- Cylinder wall between the two cold stages of a helium cold head.
- Datum: floor of the colder copper station, at about 15 K. Its copper sleeve surrounds the tube up to 48.5 mm.
- The warmer station, at about 80 K, has its underside at 150 mm and takes the tube 7 mm deep. Both stations are bored to suit the tube; the joints are permanent and leak-tight.
- Inside: a displacer with a PTFE seal for a 30 mm bore slides 25 mm, 72 times a minute, in dry helium.
- Pressure: up to 26 bar inside, vacuum outside.
- Heat leaking down the tube must stay well under 1 W, as the cold stage lifts only about 3 W.
- 400 a year.

Heat leak and pressure pull the wall in opposite directions. Stainless steel 304 conducts poorly when cold, stays tough and can be brazed to copper.

With a 1 mm wall the section is π × 31 × 1 = 97 mm². The bare length between the copper parts is 101.5 mm. From 80 to 15 K that leaks 3.4 W/cm × 0.97 cm² / 10.2 cm = 0.3 W. At 26 bar the stress is 2.6 × 15 / 1 = 39 MPa, about a fifth of the yield of annealed 304, which is what brazing leaves.

So the tube is 32 mm outside, 30 mm inside and 157 mm long, from the lower floor to the end of the upper socket. It is sawn from thin drawn tube that has some stock left in the bore. The bore is honed after brazing, because the heat can distort it and the seal needs it round and smooth.

CAD program (OpenSCAD, mm):

```openscad
// Second stage tube.

$fn = 96;

BORE_2 = 30;
TUBE_WALL = 1;
STATION_1_Z = 250;
STATION_2_Z = 90;
STATION_FLOOR = 10;
TUBE_2_SOCKET = 7;
TUBE_2_L = STATION_1_Z + TUBE_2_SOCKET - STATION_2_Z - STATION_FLOOR;
eps = 0.01;

module ring(outer, inner, length) {
    difference() {
        cylinder(d = outer, h = length);
        translate([0, 0, -eps])
            cylinder(d = inner, h = length + 2 * eps);
    }
}

ring(BORE_2 + 2 * TUBE_WALL, BORE_2, TUBE_2_L);
```
